- Keeps a vertical quartz lamp from working up out of its socket, without pressing hard on it.
- Datum: top face of the plate through which the lamp's upper end stands; the lamp's axis.
- Lamp: cap 20 mm across, top 17 mm above datum, weight 1.5 N. Its pins are 7 mm long.
- A bush flange, 29 mm across and 2 mm high, surrounds the cap.
- Fixing: one M3 thread in the plate, 47 mm from the axis, along the row of lamps or, at the row's six corners, toward the plate's centre.
- Room: the next lamp in the row stands 77 mm away and has the same flange.
- Removed by hand tool at each lamp change.
- Some UV-C, warm air.
- 2,400 a year.

Quartz should meet a soft stop, so this is a leaf spring: 301 strip, 0.5 mm thick and 14 mm wide, laser cut and formed.

The foot lies flat under the M3 screw and ends 52 mm from the lamp's axis, 10.5 mm short of the next bush. From there the strip climbs at 45° and runs level over the cap, 4 mm past its centre. Its underside is at 17 mm, so it just meets the lamp and adds no steady load.

As the lamp lifts, the leaf tilts and bears on the near edge of the cap, about 35 mm from the screw's head. Taken as a cantilever of that reach, with the extra length of strip in the 45° rise counted in, the leaf gives about 1.6 N/mm. Lifting the lamp by the full 7 mm of its pins would need about 11 N, some seven times its weight. The stress is then about 670 MPa, which full-hard 301 strip, with a yield strength of about 965 MPa, bears without setting.

Rounded corners protect the technician's fingers.

The model, in build123d:

```python
"""Lamp retainer."""

from math import radians, tan
from build123d import *

CLEAR = {3: 3.4, 4: 4.5, 5: 5.5, 6: 6.6, 8: 9}  # ISO 273 medium
HEAD_Z = 1475
LAMP_L = 1000
LAMP_Z = 492
LEAF_T, LEAF_W, LEAF_R, LEAF_SCREW, LEAF_RAMP = 0.5, 14, 2, 47, 45


def strip(points, thickness, radius):
    """The section of bent sheet along a centre line."""
    with BuildSketch() as section:
        with BuildLine():
            FilletPolyline(*points, radius=radius + thickness / 2)
        trace(line_width=thickness)
    return section.sketch


rise, mid, knee = LAMP_Z + LAMP_L - HEAD_Z, LEAF_T / 2, 8 - LEAF_SCREW
with BuildPart() as leaf:
    with BuildSketch(Plane.XZ):
        add(strip([(-LEAF_SCREW - 5, mid), (knee, mid), (knee + rise / tan(radians(LEAF_RAMP)), rise + mid), (4, rise + mid)], LEAF_T, LEAF_R))
    extrude(amount=LEAF_W / 2, both=True)
    fillet(leaf.edges().filter_by(Axis.Z), 2)
    with Locations((-LEAF_SCREW, 0)):
        Hole(CLEAR[3] / 2)

result = leaf.part
```
